A carbon tube, 40 mm outside and 36 mm inside, carries a drone's rear arm. Its inner end sits in a slit clamp that would crush and pry the thin wall. Design what backs the wall from inside.

Positions are from the tube's inner end:
- The clamp grips from 3 to 45 mm.
- A 4 mm screw end enters at 31.5 mm, square to the tube, and must lock the backing too. It comes from one side on the port arm and from the other on the starboard arm. One piece should serve both.
- Full lift is 200 N, 858 mm out from the clamp's middle.
- A bundle of leads and hose, 22 mm across, runs through.
- Water gets in. Carbon and bare metal must not touch.
- Two per aircraft, 800 a year.

The clamp's moment is 200 N × 0.858 m = 172 N m. Spread as two wedges of pressure over 42 mm, it presses with about 172 / 0.028 = 6.1 kN at each end of the grip. A 2 mm carbon wall needs support against that.

A 6061-T6 sleeve with a 1.9 mm wall nearly doubles the wall. It is 60 mm long, so it runs 15 mm past the clamp's outer edge and the support doesn't stop where the prying is worst. The outside is 35.8 mm, which leaves 0.1 mm all round for adhesive. The 32 mm bore clears the bundle.

It is turned from drawn tube, so little metal is cut away. Two 4.1 mm holes, opposite each other and 31.5 mm from the inner end, let the same piece serve port and starboard. Anodising and the adhesive keep the aluminium from the carbon.

CAD program (build123d, mm):

```python
"""Stub sleeve. z = 0 is its outer end; the tube's inner end is at z = 60, so the holes lie at z = 28.5."""

import math
from build123d import *

CLAMP_PITCH = (15, 47)
CLAMP_KEY_X = CLAMP_PITCH[0] / 2
REAR_CLAMP = -278
HINGE_T = 20
SPIGOT_D = 35.8
KEY_HOLE = 4.1  # takes the end of an M4 screw that clocks a tube
STUB_SLEEVE = (SPIGOT_D, 32, 60)  # bonded into the rear stub, where the clamp pries on it
REAR_STUB = 282


def tan(degrees):
    return math.tan(math.radians(degrees))


def peg(at, d, z0, z1, draft=1):
    """A boss or core pin, d across at z0, that widens toward z1 (narrows, with a negative draft)."""
    length, base = abs(z1 - z0), Plane((*at, z0), z_dir=(0, 0, z1 - z0))
    return Solid.make_cone(d / 2, d / 2 + length * tan(draft), length, base) if draft else Solid.make_cylinder(d / 2, length, base)


def key_hole(x, turn):
    """Outward from a tube's axis, turned about it from straight down."""
    return Rot(turn, 0, 0) * peg((x, 0), KEY_HOLE, -10, -30, 0)


def clamp_keys(clamp, start=HINGE_T):
    return [(-clamp - CLAMP_KEY_X - start, s * 90) for s in (1, -1)]


SLEEVE_START = HINGE_T + REAR_STUB - STUB_SLEEVE[2]
SLEEVE_KEYS, UPRIGHT = clamp_keys(REAR_CLAMP, SLEEVE_START), Rot(0, -90, 0)


def sleeve(outside, bore, length):
    with BuildPart() as part:
        with BuildSketch():
            Circle(outside / 2)
            Circle(bore / 2, mode=Mode.SUBTRACT)
        extrude(amount=length)
    return part.part


with BuildPart() as lining:
    add(sleeve(*STUB_SLEEVE))
    add([UPRIGHT * key_hole(*key) for key in SLEEVE_KEYS], mode=Mode.SUBTRACT)

result = lining.part
```
